The visible top of a folding quadcopter closes a frame with its rim at z 56.8 (mm; x left of centre, y aft, z above ground). The outline runs from y −100 to 73.5, 57 wide at the waist and 86 at the shoulders; ahead of y −77 the frame ends lower, at z 43.4, and pods beside the nose, top at z 56.7, fill the step as far as y −90. Six 1.7 tapping screws rise from z 54.5 at (±34, −65), (±24.6, 0.5) and (±24.6, 63). Two 3 mm hinge pins at (±36, −46.5) carry clips 6 across, top at z 57.8, end at z 60.2 and push sideways with up to 60 N. It holds a nose light 31.4 × 2.8 at z 51.7, a button 15.4 × 6.6 at y 48.5, four 1.8 lamps 4.5 apart at y 39.5, and boards screwed at (±11.5, 48.5, 62) and at (11, 23, 60.5) and (−11, 1, 60.5). Pod tabs 1.2 thick enter at (±35.1, −77.6). Below lie the battery, top at z 56.2, and the folded arms, top at 59.5, under the shoulders' rear edges. 50,000 a year.

A large painted skin with many fixing points suits moulded ABS, which takes paint well. The wall is 1.2 mm and crowned both ways, so it is stiffer than a flat lid. Everything inside opens downward for the core; only the light's slot, in a band that runs down over the nose, needs a slide.

Bosses 3.8 mm across hang from the roof to each screw level, with 1.35 mm pilots. The pins stand in sockets with two thin gussets, crossed. Each seat is a slot 0.2 mm longer across the aircraft, which absorbs the difference in hinge spacing between this moulding and the frame. A pin bears over about 3 × 1.5 mm, so 60 N gives 13 MPa.

Four ribs end 0.3 mm above the battery and keep it down. Small tongues reach 2 mm below the rim and line the shell up with the frame. Paired ribs fork each pod's tab. Under the crowned roof, rims round the openings give button and lamps a flat seat at z 66. The shoulders are notched for the folded arms.

Thick roots would show as sink marks through the paint. Ribs as thick as the 1.2 mm wall would grow to 1.3 to 1.5 mm at the roof with their draft, so these are 0.5 to 0.6 mm at their edges and about 0.7 at the roof. The tongues are 0.5 mm too, since a tongue thicker than the rib above it would lock in the mould. A solid seat would make the roof up to 2.2 mm thick, so it is cored out to rims 0.7 mm wide. The screw bosses need their thick walls, so the roof is thinned by 0.4 mm in a ring round each. The pin sockets' walls are about 0.7 mm, where 1.6 would sink, and at the thinnest 0.63; over 2.2 mm of height 60 N pulls the two sides of a socket with 60 / (2 × 0.63 × 2.2) = 22 MPa, against some 40 that ABS bears.

CAD program (build123d, mm):

```python
"""Upper shell."""

from functools import cache
from math import atan2, copysign, cos, radians, tan
from typing import NamedTuple
from build123d import *

WALL = 1.2
DRAFT = 0.7
SLOPE = tan(radians(DRAFT))
SHUT_OFF = 3  # the lean of an edge along which the mould's halves shut on each other
CORNER_R, ROOT_R = WALL / 2, WALL / 4  # inside corners: between walls, and at the roots of ribs and bosses
RIB_T = 0.5  # at a tall rib's edge; with its draft it is about 0.7 at the roof, too thin for a sink mark
BOSS_D = 3.8
RING_D, RING_H = 5.4, 0.4  # round each boss the roof is thinned against sink marks
PILOT_D = 1.35
SIDES = (1, -1)
DECK_Z = 28.6
CHIN_Z = 42.2
RIM_Z = 56.8
BAND_Z = CHIN_Z + WALL
HALF_W = 28.7
NOSE_Y = -99.8
TAIL_Y = 73.5
NOSE_W, CHEEK_Y, SHOULDER_Y = 28.6, -88.8, -77
SHOULDER_TIP = (43.1, -33, 4)
BODY_PLAN = [(0, -102.2, 80), (NOSE_W, -95.2, 5), (NOSE_W, CHEEK_Y, 2), (41.2, -84.2, 4), SHOULDER_TIP, (HALF_W, -16.5, 2), (HALF_W, TAIL_Y, 6)]
ROOF_Z, ROOF_R, ARCH_R = 66.7, 155, 1500  # crown of the shell across and along
PANEL_Z, PANEL_R, PANEL_FOOT, PANEL_BEVEL = 68.7, 150, 61, 55
PANEL_PLAN = [(26.2, -100.9, 14.5), (30.6, 0, 900), (28, 79.5, 12)]  # at the foot of its bevel
NOSE_BEVEL, TAIL_BEVEL = (59.5, 82), (63.6, 150)  # height at the end wall, radius in plan
RIM_CHAMFER = 1.1
SHELL_SCREW_Z = 54.5
SHELL_SCREWS = [(s * x, y) for x, y in ((34, -65), (24.6, 0.5), (24.6, 63)) for s in SIDES]
TONGUES_Y = (-12, 26, 50)  # ribs that run out as tongues, which line the shell up with the frame
BAR_L = 31.4
BAR_H = 2.8
BAR_Z = 51.7
POD_X = 35.1
BUTTON_Y = 48.5
BUTTON_L = 15.4
BUTTON_W = 6.6
BUTTON_R = 2
KEY_SEAT_Z = 66
SEAT_T = 0.7  # width of the rims on which button and light guide seat
KEY_BOARD_Z = 62
CHARGE_Y, CHARGE_PITCH, CHARGE_D = 39.5, 4.5, 1.8
CHARGE_X = [CHARGE_PITCH * (k - 1.5) for k in range(4)]
KEY_SCREWS = [(s * 11.5, BUTTON_Y) for s in SIDES]
GPS_Y = 12
GPS_Z = 60.5
GPS_HOLE = 11
GPS_HOLES = [(s * GPS_HOLE, s * GPS_HOLE) for s in SIDES]


class Arm(NamedTuple):
    hinge: tuple
    heading: float  # of the left arm, open
    length: float
    half: float  # half the beam's width
    drum: float  # radius of the root
    flare: float  # of the flanks, from the root to the beam
    stop: float  # how far along a flank its stop reaches
    top: float
    bottom: float
    seat: float  # underside of the motor seat
    floor: float  # the motor's mounting face
    step: tuple  # where the top steps down, on the -y and +y sides
    recess: tuple
    seam: float  # from the motor
    fall: tuple  # from the motor, where the top begins to fall and where it meets the rim
    screws: tuple
    lane: float  # where the wires run
    rotor: float  # where the left rotor's blades point


FRONT = Arm((36, -46.5, 47.5), -32, 99, 8.25, 8.25, 0, 12.3, 12, 0, -4, 3.3, (19.7, 26.2), ((7, 6.4), (9.6, -2), (17, 6.4)), 24.5, (19, 10.5), ((31, 1), (72, 1)), -3.6, 45.5)
ROOT_H = 9
PIN_D = 3
PIN_PLAY = 0.15
PIN_FLOAT = 0.2  # the upper seats are slots, longer across the aircraft, where two mouldings differ by up to 0.3 from hinge to hinge
CLIP_T = 0.6
WASHER_T = 0.5
LEAD_IN = 0.3
HEEL_H = 0.2
CLIP_Z = ROOT_H + HEEL_H + WASHER_T
SOCKET_D = 4.6  # leaves walls of about 0.7 round the slot
PACK_W = 39
PACK_H = 27.4
PACK_AT = (0, 73.9, DECK_Z + 0.2 + PACK_H / 2)


def rounded(corners, inset=0.0):
    """A face from anticlockwise corners (x, y, radius), moved in by inset."""
    points, bends = [Vector(c[0], c[1]) for c in corners], []
    for k, here in enumerate(points):
        u, v = (here - points[k - 1]).normalized(), (points[(k + 1) % len(points)] - here).normalized()
        turn = atan2(u.cross(v).Z, u.dot(v))
        inward = Vector(-u.Y - v.Y, u.X + v.X)
        tip = here + inward * (inset / (1 + u.dot(v)))
        radius = max(corners[k][2] - inset * copysign(1, turn), 0.5) if corners[k][2] else 0
        run, sag = radius * tan(abs(turn) / 2), radius * (1 / cos(turn / 2) - 1)
        bends.append((tip - u * run, tip + inward.normalized() * copysign(sag, turn), tip + v * run))
    edges = []
    for k, (start, middle, end) in enumerate(bends):
        before = bends[k - 1][2]
        if (start - before).length > 1e-6:
            edges.append(Edge.make_line(before, start))
        if (end - start).length > 1e-6:
            edges.append(Edge.make_three_point_arc(start, middle, end))
    return Face(Wire(edges))


def both(half):
    """A half outline on +x and its mirror image."""
    return [*half, *((-x, y, r) for x, y, r in reversed(half) if x)]


def oblong(x0, x1, y0, y1, radius=0.0):
    (x0, x1), (y0, y1) = sorted((x0, x1)), sorted((y0, y1))
    return [(x0, y0, radius), (x1, y0, radius), (x1, y1, radius), (x0, y1, radius)]


def drafted(corners, z0, z1, inset=0.0, draft=DRAFT):
    """A prism on an outline at z0 that narrows toward z1."""
    face, rise = rounded(corners, inset), Vector(0, 0, abs(z1 - z0))
    prism = Solid.extrude_taper(face, rise, draft) if draft else Solid.extrude(face, rise)
    return (prism if z1 > z0 else prism.mirror(Plane.XY)).translate((0, 0, z0))


def plate(corners, z0, z1, inset=0.0):
    return drafted(corners, z0, z1, inset, 0)


def block(x0, x1, y0, y1, z0, z1):
    return plate(oblong(x0, x1, y0, y1), min(z0, z1), max(z0, z1))


def post(x, y, z0, z1, d, draft=DRAFT):
    """A round post, d across at z0, that narrows toward z1; a negative draft widens it."""
    height, foot = abs(z1 - z0), Plane((x, y, z0), x_dir=(1, 0, 0), z_dir=(0, 0, copysign(1, z1 - z0)))
    return Solid.make_cone(d / 2, d / 2 - height * tan(radians(draft)), height, foot) if draft else Solid.make_cylinder(d / 2, height, foot)


def hole(x, y, z0, z1, d):
    return post(x, y, z0, z1, d, 0)


def pilot(x, y, z0, z1):
    """The hole for a tapping screw; past the screw's tip it tapers, and only cores the boss out."""
    tip = z0 + copysign(min(4.5, abs(z1 - z0)), z1 - z0)
    return hole(x, y, z0, tip, PILOT_D).fuse(post(x, y, tip, z1, PILOT_D, 2)) if abs(z1 - z0) > 4.6 else hole(x, y, z0, tip, PILOT_D)


def across(profile, plane, half=200.0):
    """A profile drawn on a plane and run through to both sides."""
    corners = [(*p, 0)[:3] for p in profile]
    return plane * Solid.extrude(rounded(corners), (0, 0, 2 * half)).translate((0, 0, -half))


def creases(part, inside=True):
    """The edges of a piece at which two faces meet in an inside corner, or in an outside one."""
    sides, found = {}, []
    for face in part.faces():
        for edge in face.edges():
            sides.setdefault(edge, []).append((face, edge))
    for pair in sides.values():
        if len(pair) == 2:
            (one, edge), (other, _) = pair
            at = edge.position_at(0.5)
            bend = one.normal_at(at).cross(other.normal_at(at)).dot(edge.tangent_at(0.5))
            if bend * (-1 if inside else 1) > 0.3:
                found.append(edge)
    return ShapeList(found)


def roots(part, features):
    """The inside corners in which ribs or bosses stand on a piece."""
    boxes = [(feature, feature.bounding_box()) for feature in features]
    touches = lambda at: any(all(low - 0.01 < v < high + 0.01 for low, v, high in zip(box.min, at, box.max)) and feature.distance_to(at) < 0.001 for feature, box in boxes)
    return [edge for edge in creases(part) if touches(edge.position_at(0.5))]


def arch(top, radius):
    """All that lies under a roof which is crowned across by radius and along by ARCH_R."""
    x, drop = 50, 50**2 / (2 * radius)
    curve = Edge.make_bezier((-x, 0, top - drop), (0, 0, top + drop), (x, 0, top - drop))
    section = Face(Wire([curve, *Wire.make_polygon([(x, 0, top - drop), (x, 0, 30), (-x, 0, 30), (-x, 0, top - drop)], close=False).edges()]))
    axis = Axis((0, 0, ROOF_Z - ARCH_R), (1, 0, 0))
    return Solid.revolve(section.rotate(axis, -5), 10, axis)


def hinge_at(arm, side):
    """An arm's own frame in the product, open."""
    x, y, z = arm.hinge
    return Location((side * x, y, z), (0, 0, arm.heading if side > 0 else 180 - arm.heading))


def sense(arm, side):
    """1 where the arm folds, and its rotor turns, anticlockwise from above."""
    return side if arm is FRONT else -side


def at_hinge(shapes, arm):
    """Features drawn for an arm that folds anticlockwise, at the left and the right hinge."""
    return [hinge_at(arm, s) * (shape if sense(arm, s) > 0 else shape.mirror(Plane.XZ)) for s in SIDES for shape in shapes]


@cache
def upper_socket(arm, depth):
    """Over an arm's root: the pin's slotted seat, cored to the wall, and two gussets, along the open arm and across it."""
    foot, seat = CLIP_Z + CLIP_T + 0.15, PIN_D + PIN_PLAY
    with BuildPart() as socket:
        add(post(0, 0, foot, ROOT_H + 7, SOCKET_D, -DRAFT))
        add([drafted(oblong(*ends), foot + 0.1, ROOT_H + 7, draft=-DRAFT) for ends in ((-8, 7.5, -0.3, 0.3), (-0.3, 0.3, -7.5, 7.5))])
        with BuildSketch(Plane.XY.offset(ROOT_H)):
            SlotOverall(seat + PIN_FLOAT, seat, rotation=abs(arm.heading))
        extrude(amount=depth, mode=Mode.SUBTRACT)
        add(post(0, 0, foot, foot + 0.5, seat + PIN_FLOAT + 2 * LEAD_IN, 45), mode=Mode.SUBTRACT)
    return socket.part


@cache
def hull(inset=0.0):
    """The skin of the upper shell, or what lies a given depth under it."""
    bevel = lambda end, way, z, radius: block(-60, 60, end - way * 25, end + way * 9, z - 7, 75).cut(post(0, end - way * radius, z - 8 - inset * 1.4, 76, 2 * (radius + 8), 45))
    nose, tail = bevel(NOSE_Y, -1, *NOSE_BEVEL), bevel(TAIL_Y, 1, *TAIL_BEVEL)
    with BuildPart() as skin:
        add(drafted(both(BODY_PLAN), BAND_Z - inset, 75, inset - SLOPE * (RIM_Z - BAND_Z)))
        add(arch(ROOF_Z - inset, ROOF_R - inset), mode=Mode.INTERSECT)
        if not inset:
            chamfer(skin.faces().sort_by(SortBy.AREA).filter_by(GeomType.REVOLUTION)[-1].edges(), RIM_CHAMFER)
        elif inset == WALL:
            add(nose, mode=Mode.SUBTRACT)
            fillet([e for wall in skin.faces() if abs(wall.normal_at().Z) < 0.1 for e in wall.edges() if e.bounding_box().min.Z > RIM_Z], CORNER_R)
        panel = drafted(both(PANEL_PLAN), PANEL_FOOT - inset * 1.2, 69.5 - inset, draft=PANEL_BEVEL) & arch(PANEL_Z - inset, PANEL_R - inset)
        add(panel & plate(oblong(-26.6, 26.6, -96.2, 71.5, 7), 60, 75, inset * 0.5))
        add([nose, tail], mode=Mode.SUBTRACT)
    return skin.part


def roof_z(x, y):
    """The height of the shell's outside, on the raised panel or beside it."""
    top, radius = (PANEL_Z, PANEL_R) if abs(x) < PACK_W / 2 else (ROOF_Z, ROOF_R)
    return top - x**2 / (2 * radius) - y**2 / (2 * ARCH_R)


def bar_slot(play):
    return across(oblong(-BAR_L / 2 - play, BAR_L / 2 + play, BAR_Z - BAR_H / 2 - play, BAR_Z + BAR_H / 2 + play, BAR_H / 2 + play), Plane.XZ.offset(-NOSE_Y), 4)


def under_rim():
    """All below the shell's rim, where the skin reaches only as the nose band."""
    return drafted(oblong(-70, 70, CHEEK_Y - 0.9, 100), RIM_Z, 20, draft=-SHUT_OFF)


def shoulder_reliefs():
    """The folded arms pass under the shoulders' rear edges."""
    return [drafted(oblong(s * 29.8, s * 39.4, -31, -14), FRONT.hinge[2] + FRONT.top + 0.3, RIM_Z - 1, draft=-SHUT_OFF) for s in SIDES]


@cache
def make_upper_shell():
    bosses = [(x, y, SHELL_SCREW_Z) for x, y in SHELL_SCREWS] + [(x, y, KEY_BOARD_Z) for x, y in KEY_SCREWS] + [(x, y + GPS_Y, GPS_Z) for x, y in GPS_HOLES]
    ribs = []
    for s in SIDES:
        for y0, y1 in ((-12, 12), (22, 33)):  # ribs that hold the battery down
            ribs.append(drafted(oblong(s * 16.5, s * (16.5 + RIB_T), y0, y1), PACK_AT[2] + PACK_H / 2 + 0.3, 70, draft=-DRAFT))
        for y in (SHOULDER_Y - 2, SHOULDER_Y + 0.1):  # fork for the pod's tab
            ribs.append(drafted(oblong(s * (POD_X - 3), s * (POD_X + 2), y, y + 0.6), RIM_Z, 70, draft=-DRAFT))
        ribs += [drafted(oblong(s * 25.8, s * 28.2, y, y + RIB_T), RIM_Z, 70, draft=-DRAFT) for y in TONGUES_Y]
    posts = [post(x, y, z, 70, BOSS_D, -DRAFT) for x, y, z in bosses]
    rings = [post(x, y, RIM_Z + 1, 70, RING_D) & Pos(0, 0, RING_H) * hull(WALL) for x, y, _ in bosses]
    seats = [post(x, CHARGE_Y, KEY_SEAT_Z, 70, CHARGE_D + 0.1 + 2 * SEAT_T, -DRAFT) for x in CHARGE_X]
    seats.append(drafted(oblong(-BUTTON_L / 2, BUTTON_L / 2, BUTTON_Y - BUTTON_W / 2, BUTTON_Y + BUTTON_W / 2, BUTTON_R), KEY_SEAT_Z, 70, -0.2 - SEAT_T, -DRAFT))
    with BuildPart() as hollow:  # all that the mould's core fills
        add([hull(WALL), under_rim(), *shoulder_reliefs(), *rings])
        add(posts, mode=Mode.SUBTRACT)
        add(seats, mode=Mode.SUBTRACT)  # the openings, cut later, leave only rims of these
        add(at_hinge([upper_socket(FRONT, 4.6)], FRONT), mode=Mode.SUBTRACT)
        add(ribs, mode=Mode.SUBTRACT)
    with BuildPart() as shell:
        add(hull())
        add(hollow.part, mode=Mode.SUBTRACT)
        fillet(roots(shell.part, ribs + posts[:2] + posts[8:]), ROOT_R)  # but not the bosses on the panel's edge and beside the button's seat
        fillet([e for e in creases(shell.part) if e.center().Y > TAIL_Y - 1.95], CORNER_R)  # under the tail's bevel
        add([drafted(oblong(s * 25.8, s * (HALF_W - WALL - 0.25), y, y + RIB_T), RIM_Z, RIM_Z - 2) for s in SIDES for y in TONGUES_Y])
        add([pilot(x, y, z, roof_z(x, y) - WALL) for x, y, z in bosses], mode=Mode.SUBTRACT)
        add(bar_slot(0.05), mode=Mode.SUBTRACT)
        with BuildSketch(Plane.XY.offset(KEY_SEAT_Z - 1)):
            with Locations((0, BUTTON_Y)):
                RectangleRounded(BUTTON_L + 0.4, BUTTON_W + 0.4, BUTTON_R + 0.2)
        extrude(amount=5, mode=Mode.SUBTRACT)
        add([post(x, CHARGE_Y, KEY_SEAT_Z - 1, 70, CHARGE_D + 0.1, -DRAFT) for x in CHARGE_X], mode=Mode.SUBTRACT)
    return shell.part


result = make_upper_shell()
```
